When a helium compressor stops, a solenoid valve joins its high- and low-pressure vessels. The valve sits midway between them, and a pipe links it to each vessel's head.
- Datum: the head's top face, on the axis of its upright connecting stub.
- Stub: socket 6.1 in diameter, floor at height 5 mm, mouth at 15 mm.
- Valve: horizontal socket 6.1 in diameter, axis at height 35 mm. Its mouth is 23.6 mm from the stub's axis, its floor 33.6 mm.
- The other vessel's stub and socket lie opposite, as a mirror image.
- The valve weighs 260 g and has no other support. Its middle is 55.6 mm from either stub's axis.
- Helium with traces of oil: 20 bar in service, 35 bar in the test.
- Two per machine, 600 a year.

I use 6 × 0.8 mm soft copper tube with a single right-angle bend. The bend lies in one plane, so the same piece turned half round fits the mirrored side, and the shop needs only one bending set-up.

The bend has a radius of 12 mm, twice the diameter, which soft tube takes without folding. It leaves 18 mm of straight on the upright leg and 21.6 mm on the level one. Each end goes 10 mm into its socket, so 8 mm and 11.6 mm of round, straight tube stay outside, and the bend's oval section never enters a brazed joint.

The tube also carries the valve. Taken as a free bracket, each elbow bears 1.3 N × 56 mm / 15 mm³ = 4.9 MPa. The pressure test adds a hoop stress of 3.5 × 4.4 / 1.6 = 9.6 MPa. Both are low for soft copper.

CAD program (build123d, mm):

```python
"""Valve elbow. The origin is the middle of its lower end, on the floor of the stub's socket, 5 mm above the head's top face."""

import math
from build123d import *

DEPTH = 600
SKIN, PLATE = 1.5, 3  # sheet thicknesses: panels; base and deck
BASE_Z, DECK_Z = 73, 480  # upper faces
FRONT_Y = -DEPTH / 2
POST_Y = DEPTH / 2 - 2 * SKIN
PEEP_Y = (105, 200)
PEEP_Z = 150
MIDDLE_X = -45
ROW_PITCH = 89
TOP_ROW = 430
THIRD_ROW = 282
SUPPLY_X, HIGH_GAUGE_X, LOW_GAUGE_X, RETURN_X = (MIDDLE_X + k * ROW_PITCH for k in (-2, -1, 1, 2))
SIZE_8 = dict(thread=25.4, pitch=1.27, out=26.5, nose=21, bore=10, hexagon=28.6, nut=30.2, back=25, tube=12, chamber=19, lift=7, keeper=(42, 56))  # self-sealing coupling size 8, 1-20 UNEF
SIZE_4 = dict(thread=15.88, pitch=1.411, out=19.5, nose=13, bore=4, hexagon=19, nut=19, back=22, tube=6, chamber=10, lift=4, keeper=(32, 46))  # size 4, 5/8-18 UNF
FACE_SLEEVE_LONG = 13
GAUGE_DEEP = 28
CAPSULE_X, CAPSULE_Y = 135, PEEP_Y[0]
SHELL_D = 170
SEAT_D = 160
DISCHARGE_Z = 345
SUMP_Z = 138
SUMP_TUBE_R = 35
SUMP_TUBE_DROP = 20  # the cooler's intake ends 18 over the shaft's pickup, which keeps 0.4 litres for the bearings
BOSS_LONG = 18
BASE_CIRCLE = 3
WRAP_START = 150
WRAP_TURN = 60
INJECTION_ANGLE = 480
INLET_R = 48.5
INLET_ANGLE = 135
STUB_TOP = 575
FILL_ANGLE, FILL_D = 45, 8
VESSEL_D = 114.3
VESSEL_LONG = 260
VESSEL_FOOT = 10
HEAD_T = 22
VESSEL_Z = BASE_Z + VESSEL_FOOT
HEAD_Z = VESSEL_Z + VESSEL_LONG
HEAD_TOP = HEAD_Z + HEAD_T
PORT_R = 38
SEPARATOR, SURGE, ADSORBER = (-210, 140), (MIDDLE_X, 140), (SUPPLY_X, -135)
SOCKET = 10
SEPARATOR_PORTS = {"bypass": (0, 12), "unloader": (45, 6), "gauge": (180, 6), "outlet": (270, 12)}  # angle, spigot
SURGE_PORTS = {"unloader": (135, 6), "bypass": (180, 8), "drain": (225, 12), "gauge": (270, 6), "return": (315, 12)}
DRAIN_ANGLE = 315
HEAD_STUB_H = 15
DIP_TOP = HEAD_TOP + HEAD_STUB_H
ADSORBER_INLET_Z = 100
VALVE_RUN_Z, VALVE_LONG = 400, 64
SUPPLY_RUN_Z = DECK_Z - PLATE - (SUMP_Z - BASE_Z)  # it hangs on a pillar like those under the oil pipes
BYPASS_FLATS = 28
BYPASS_PORT_Z = 26
BYPASS_SOCKET = 5
STRAINER = (-50, 245)
STRAINER_Z = 185
STRAINER_LONG = 130
ORIFICE_LONG = 34
OIL_CHECK_Z = STRAINER_Z + STRAINER_LONG + ORIFICE_LONG - 2 * SOCKET
OIL_CHECK_LONG = 70
GAS_CHECK_LONG = 126
TUBE_WALL = {3: 0.8, 6: 0.8, 8: 0.8, 10: 0.8, 12: 0.9, 16: 1.2}  # copper; bends have a radius of two diameters, but at least 10 mm
STEEL_PIPES = {"Hot gas pipe": 0.9, "Hot oil pipe": 0.9, "Oil fill pipe": 2}  # their walls; they bear the capsule's kick at the start, or a spanner
TUBE_PITCH = 32
TUBES = 16
ROWS = 4
GAS_PASSES = [(0, 7, 0)]  # row, first and last tube; in air of 30 C the gas leaves at 34 C
OIL_PASSES = [  # three circuits against the air, with a turbulator in each tube; the oil leaves 13 to 18 K over the air, and loses 2.3 bar
    [(3, 0, 5), (2, 5, 0), (1, 0, 5)],
    [(3, 6, 7), (2, 7, 6), (1, 6, 7), (0, 8, 15), (1, 15, 10)],
    [(3, 8, 15), (2, 15, 8), (1, 8, 9)],
]
ROW_STEP = TUBE_PITCH * math.cos(math.radians(30))
FAN_Z, COIL_X = 750, -222
GAS_ROW_X, COIL_H = COIL_X + (ROWS - 1) * ROW_STEP / 2, TUBES * TUBE_PITCH
COIL_Z = FAN_Z - COIL_H / 2
TUBE_END_Y, TUBE_LAP = 240, 8
HEADER_Y = 280
HEADER_END = 22
HEADER_COLLAR = 5
RISER_X, SUCTION_TOP, SUCTION_LOOP_Y, INJECTION_TOP, LOOP_RISE = -108, 560, 230, 540, 75  # the loops follow the capsule to its stops at under 50 MPa
CLIP_T = 0.8  # thickness of the band
CLIP_LINER = 1.5  # thickness of the rubber under the band


def polar(r, angle, about=(0, 0)):
    return about[0] + r * math.cos(math.radians(angle)), about[1] + r * math.sin(math.radians(angle))


def involute(angle, aside=0.0):
    """A point of the scroll's middle line, or so far outside it."""
    turn, string = math.radians(angle + WRAP_TURN), BASE_CIRCLE * math.radians(angle) + aside
    return BASE_CIRCLE * math.cos(turn) + string * math.sin(turn), BASE_CIRCLE * math.sin(turn) - string * math.cos(turn)


def coil_tube(row, k):
    """x and z of a cooler tube, counted from below; row 0 meets the air first."""
    return GAS_ROW_X - row * ROW_STEP, COIL_Z + TUBE_PITCH * (0.25 + 0.5 * (row % 2) + k)


def circuit(passes):
    """Row and number of each tube, in the direction of flow."""
    return [(row, k) for row, start, end in passes for k in (range(start, end + 1) if end > start else range(start, end - 1, -1))]


def clip_rise(d):
    """From the face that a clip is screwed to, to its pipe's axis."""
    return d / 2 + CLIP_LINER + CLIP_T


CAPSULE = (CAPSULE_X, CAPSULE_Y)
INLET, INJECTION = polar(INLET_R, INLET_ANGLE), involute(INJECTION_ANGLE)
INLET_AT, INJECTION_AT, OUTLET_AT = ((CAPSULE_X + x, CAPSULE_Y + y) for x, y in (INLET, INJECTION, involute(WRAP_START)))
PIPE_Y = POST_Y - PLATE - clip_rise(12)  # the plane of the cooler's gas pipes
HIGH = {name: polar(PORT_R, angle, SEPARATOR) for name, (angle, _) in SEPARATOR_PORTS.items()} | {"drain": polar(PORT_R, DRAIN_ANGLE, SEPARATOR)}
LOW = {name: polar(PORT_R, angle, SURGE) for name, (angle, _) in SURGE_PORTS.items()}
VALVE_X = (SEPARATOR[0] + SURGE[0]) / 2
ELBOW_X = VALVE_X - VALVE_LONG / 2 + SOCKET
IN_HEAD, HEAD_MID, STUB_NECK = HEAD_TOP - SOCKET, HEAD_Z + HEAD_T / 2, HEAD_STUB_H - SOCKET
IN_STUB, ON_STUB = HEAD_TOP + STUB_NECK, HEAD_TOP + HEAD_STUB_H
PANEL_BACK = FRONT_Y + SKIN
IN_SLEEVE = FACE_SLEEVE_LONG - SOCKET  # a pipe ends so far behind its coupling
IN_COUPLING = PANEL_BACK + SIZE_8["back"] + IN_SLEEVE
IN_GAUGE = FRONT_Y + GAUGE_DEEP + 18
IN_BOSS = CAPSULE_Y + SHELL_D / 2 + BOSS_LONG - SOCKET
ON_TUBE = TUBE_END_Y - TUBE_LAP
UNION_X, UNION_Y, UNION_LONG = HIGH_GAUGE_X, ADSORBER[1] + 39, 61  # the adsorber's inlet coupling
FILL_END = (CAPSULE_X + 130, PEEP_Y[1], PEEP_Z)
GAS_CIRCUIT, OIL_CIRCUITS = circuit(GAS_PASSES), [circuit(passes) for passes in OIL_PASSES]
HEADERS = {"Inlet header": [tubes[0] for tubes in OIL_CIRCUITS], "Outlet header": sorted(tubes[-1] for tubes in OIL_CIRCUITS)}  # their tubes, from below
(_, GAS_IN_Z), (_, GAS_OUT_Z) = coil_tube(*GAS_CIRCUIT[0]), coil_tube(*GAS_CIRCUIT[-1])
(OIL_IN_X, OIL_IN_Z), (OIL_OUT_X, OIL_OUT_Z) = (coil_tube(*tubes[0]) for tubes in HEADERS.values())
IN_HEADER = HEADER_END + HEADER_COLLAR - SOCKET  # a pipe ends so far under the lower nipple
PIPES = {  # outside diameter and the corners of the middle line, in the direction of flow
    "Return pipe": (12, [(RETURN_X, IN_COUPLING + GAS_CHECK_LONG - SOCKET, TOP_ROW), (RETURN_X, -60, TOP_ROW), (LOW["return"][0], -60, TOP_ROW), (*LOW["return"], TOP_ROW), (*LOW["return"], IN_STUB)]),
    "Suction pipe": (16, [(*SURGE, DIP_TOP - SOCKET), (*SURGE, SUCTION_TOP), (SURGE[0], SUCTION_LOOP_Y, SUCTION_TOP), (INLET_AT[0], SUCTION_LOOP_Y, SUCTION_TOP + LOOP_RISE), (*INLET_AT, SUCTION_TOP + LOOP_RISE), (*INLET_AT, STUB_TOP - SOCKET)]),
    "Hot gas pipe": (12, [(CAPSULE_X, IN_BOSS, DISCHARGE_Z), (CAPSULE_X, PIPE_Y, DISCHARGE_Z), (RISER_X, PIPE_Y, DISCHARGE_Z), (RISER_X, PIPE_Y, GAS_IN_Z), (GAS_ROW_X, PIPE_Y, GAS_IN_Z), (GAS_ROW_X, ON_TUBE, GAS_IN_Z)]),
    "Cool gas pipe": (12, [(GAS_ROW_X, ON_TUBE, GAS_OUT_Z), (GAS_ROW_X, PIPE_Y, GAS_OUT_Z), (SEPARATOR[0], TUBE_END_Y, HEAD_MID), (*polar(VESSEL_D / 2 + STUB_NECK, 90, SEPARATOR), HEAD_MID)]),
    "Transfer pipe": (12, [(*HIGH["outlet"], IN_STUB), (*HIGH["outlet"], SUPPLY_RUN_Z), (UNION_X, 60, SUPPLY_RUN_Z), (UNION_X, -220, SUPPLY_RUN_Z), (UNION_X, -220, ADSORBER_INLET_Z), (UNION_X, UNION_Y - UNION_LONG - IN_SLEEVE, ADSORBER_INLET_Z)]),
    "Adsorber inlet pipe": (12, [(UNION_X, UNION_Y + SIZE_8["back"] + IN_SLEEVE, ADSORBER_INLET_Z), (UNION_X, -8, ADSORBER_INLET_Z), (SUPPLY_X, -8, ADSORBER_INLET_Z), (SUPPLY_X, ADSORBER[1] + VESSEL_D / 2 + BOSS_LONG - SOCKET, ADSORBER_INLET_Z)]),
    "Supply pipe": (12, [(*ADSORBER, IN_HEAD), (*ADSORBER, TOP_ROW), (SUPPLY_X, IN_COUPLING, TOP_ROW)]),
    "Hot oil pipe": (12, [(CAPSULE_X, IN_BOSS, SUMP_Z), (CAPSULE_X, HEADER_Y, SUMP_Z), (OIL_IN_X, HEADER_Y, SUMP_Z), (OIL_IN_X, HEADER_Y, OIL_IN_Z - IN_HEADER)]),
    "Cool oil pipe": (12, [(OIL_OUT_X, HEADER_Y, OIL_OUT_Z - IN_HEADER), (OIL_OUT_X, HEADER_Y, HEAD_Z), (OIL_OUT_X, STRAINER[1], SUMP_Z), (*STRAINER, SUMP_Z), (*STRAINER, STRAINER_Z + SOCKET)]),
    "Injection pipe": (8, [(*STRAINER, OIL_CHECK_Z + OIL_CHECK_LONG - SOCKET), (*STRAINER, INJECTION_TOP), (INJECTION_AT[0], STRAINER[1], INJECTION_TOP + LOOP_RISE), (*INJECTION_AT, INJECTION_TOP + LOOP_RISE), (*INJECTION_AT, STUB_TOP - SOCKET)]),
    "Bypass pipe": (8, [(*polar(BYPASS_FLATS / 2 - BYPASS_SOCKET, 0, HIGH["bypass"]), ON_STUB + BYPASS_PORT_Z), (*LOW["bypass"], ON_STUB + BYPASS_PORT_Z), (*LOW["bypass"], IN_STUB)]),
    "Drain pipe": (6, [(*HIGH["drain"], VESSEL_Z + 3), (*HIGH["drain"], ON_STUB + BYPASS_PORT_Z), (*polar(BYPASS_FLATS / 2 - BYPASS_SOCKET, 180, LOW["drain"]), ON_STUB + BYPASS_PORT_Z)]),
    "Valve elbow": (6, [(*HIGH["unloader"], IN_STUB), (*HIGH["unloader"], VALVE_RUN_Z), (ELBOW_X, HIGH["unloader"][1], VALVE_RUN_Z)]),
    "Charge pipe": (6, [(MIDDLE_X, PANEL_BACK + SIZE_4["back"] + IN_SLEEVE, THIRD_ROW), (MIDDLE_X, 20, THIRD_ROW), (MIDDLE_X, 20, HEAD_MID), (MIDDLE_X, SURGE[1] - VESSEL_D / 2 - STUB_NECK, HEAD_MID)]),
    "High gauge line": (3, [(*HIGH["gauge"], IN_STUB), (*HIGH["gauge"], TOP_ROW), (HIGH["gauge"][0], 50, TOP_ROW), (HIGH_GAUGE_X, 50, TOP_ROW), (HIGH_GAUGE_X, IN_GAUGE, TOP_ROW)]),
    "Low gauge line": (3, [(*LOW["gauge"], IN_STUB), (*LOW["gauge"], TOP_ROW), (MIDDLE_X, -130, TOP_ROW), (LOW_GAUGE_X, -130, TOP_ROW), (LOW_GAUGE_X, IN_GAUGE, TOP_ROW)]),
    "Oil fill pipe": (FILL_D, [FILL_END, (CAPSULE_X + (PEEP_Y[1] - CAPSULE_Y) / math.tan(math.radians(FILL_ANGLE)), PEEP_Y[1], PEEP_Z), (*polar(SEAT_D / 2 + 0.3, FILL_ANGLE, CAPSULE), PEEP_Z)]),
    "Sump tube": (10, [(CAPSULE_X, CAPSULE_Y + SUMP_TUBE_R, SUMP_Z - SUMP_TUBE_DROP), (CAPSULE_X, CAPSULE_Y + SUMP_TUBE_R + SUMP_TUBE_DROP, SUMP_Z), (CAPSULE_X, IN_BOSS - 4, SUMP_Z)]),
}


def bent_tube(d, corners, radius, wall=None):
    """Tube along straights and bends, with its origin at the first end."""
    points = [Vector(p) - Vector(corners[0]) for p in corners]
    with BuildPart() as tube:
        with BuildLine() as path:
            last = points[0]
            for before, corner, after in zip(points, points[1:], points[2:]):
                come, go = (corner - before).normalized(), (after - corner).normalized()
                back = radius * math.tan(math.radians(come.get_angle(go)) / 2)
                if (corner - come * back - last).length > 0.001:
                    Line(last, corner - come * back)
                last = corner + go * back
                TangentArc(corner - come * back, last, tangent=come)
            Line(last, points[-1])
        with BuildSketch(Plane(points[0], z_dir=points[1])):
            Circle(d / 2)
            Circle(d / 2 - (wall or TUBE_WALL[d]), mode=Mode.SUBTRACT)
        sweep(path=path.wire())
    return tube.part


def bend_radius(d):
    return max(2 * d, 10)


name = "Valve elbow"

d, corners = PIPES[name]

result = bent_tube(d, corners, bend_radius(d), STEEL_PIPES.get(name))
```
